Design the cover for the mains-voltage connection on the flat side of a servo motor, 500 a year, in dusty air with oil mist. Take the midpoint between its two M2.5 threads, 29 mm apart, as datum, with y along the motor towards the cylinder's rod. Socket and plug fill a space 13 mm wide from y = -16 to +1, up to 9.7 mm off the motor's face. Beside them, up to 3.2 mm off the face, the socket's ear and the earth lug widen it to 28 mm from y = -16.3 to -10.3, and to 23 mm from there to y = -4.2. A 0.85 mm squeezed gasket lies between face and cover. The 6 mm lead leaves towards +y with its middle 4.7 mm above the gasket; its moulded grommet has a collar and a lip that grip a wall ending at y = 12.5. The motor's flat is 36.5 mm wide.

Live contacts call for an insulating, flame-retardant shell, and its shape suits a mould in two halves, so it is injection moulded in PA6-GF30 V0.

It is 35 x 32 mm and 12 mm high with 1.8 mm walls, 1.7 mm round the bays. That leaves 10.2 mm of height inside, where the contents need 8.9 above the gasket. The upright base is drafted 1.5°, and the crown slopes inwards above it.

The lead passes through an arch that is open at the bottom. The arch therefore needs no slide in the mould, and the cover drops over a lead that is already connected. The grommet fills the arch and takes pull and push on the wall.

Two bays in the sides bring the screw heads down to 5.2 mm above the gasket, on solid posts, so that tightening does not bend the roof.

The model, in CadQuery:

```python
"""Power cover. Origin on the squeezed gasket in the middle of the cover, z away from the motor; the datum between the threads lies at y = 3.5."""

import math
import cadquery as cq

CLEAR = {2: 2.4, 2.5: 2.8, 3: 3.4, 4: 4.5, 5: 5.5, 6: 6.6}
COVER_WALL = 1.8
COVER_BASE = 5.2
COVER_R = 1.2
COVER_NOTCH_R = 2.8
COVER_FILLET = 0.45
DRAFT = 1.5
LEAD_D = 6
POWER_OUT = 4.7
WIDTH, LENGTH, HEIGHT = 35, 32, 12
SIDE, REAR, FRONT = 3, 2.5, 0.3
SCREW_ACROSS, SCREW_ALONG = 14.5, 3.5
COVER_LEAN = COVER_BASE * math.tan(math.radians(DRAFT))


def cover_body(wall=0):
    """A cover's outside, or with a wall its room: an upright base under a crown that slopes in."""
    rise = HEIGHT - COVER_BASE
    inset = lambda slope, z: COVER_LEAN + slope * (z - COVER_BASE) / rise + wall * math.hypot(1, slope / rise)
    knee = COVER_BASE - wall * (math.hypot(rise, FRONT) - rise) / FRONT
    top, low = HEIGHT - wall, wall + knee * math.tan(math.radians(DRAFT))
    levels = [(0, wall, wall, wall), (knee, low, low, low), (top, *(inset(slope, top) for slope in (SIDE, REAR, FRONT)))]
    sections = [
        cq.Sketch()
        .rect(WIDTH - 2 * side, LENGTH - rear - front)
        .vertices()
        .fillet(COVER_R)
        .reset()
        .moved(cq.Location(cq.Vector(0, (rear - front) / 2, z)))
        for z, side, rear, front in levels
    ]
    return cq.Workplane("XY").placeSketch(*sections).loft(ruled=True)


def screw_bays(radius, z, height, taper):
    """Two drafted bays round a cover's screws, open to its sides."""
    return (
        cq.Workplane("XY", origin=(0, 0, z))
        .pushPoints([(side * (SCREW_ACROSS + radius), SCREW_ALONG) for side in (-1, 1)])
        .slot2D(4 * radius, 2 * radius)
        .extrude(height, taper=-taper)
    )


def cover_room():
    return (
        cover_body(COVER_WALL)
        .cut(screw_bays(COVER_NOTCH_R + COVER_WALL - 0.3, -1, HEIGHT + 1, DRAFT))
        .faces(">Z")
        .edges()
        .fillet(COVER_FILLET)
    )


def cover_shell():
    screws = (
        cq.Workplane("XY")
        .pushPoints([(side * SCREW_ACROSS, SCREW_ALONG) for side in (-1, 1)])
        .circle(CLEAR[2.5] / 2)
        .extrude(HEIGHT)
    )
    return (
        cover_body()
        .cut(cover_room())
        .cut(screw_bays(COVER_NOTCH_R, COVER_BASE, HEIGHT, DRAFT))
        .cut(screws)
    )


def lead_gate():
    """The arch in the power cover's front wall, which the lead's moulded grommet fills."""
    foot = LEAD_D / 2 + POWER_OUT * math.tan(math.radians(DRAFT))
    return (
        cq.Workplane("XZ")
        .moveTo(-LEAD_D / 2, POWER_OUT)
        .lineTo(-foot, 0)
        .lineTo(foot, 0)
        .lineTo(LEAD_D / 2, POWER_OUT)
        .threePointArc((0, POWER_OUT + LEAD_D / 2), (-LEAD_D / 2, POWER_OUT))
        .close()
        .extrude(-LENGTH)
    )


result = cover_shell().cut(lead_gate())
```
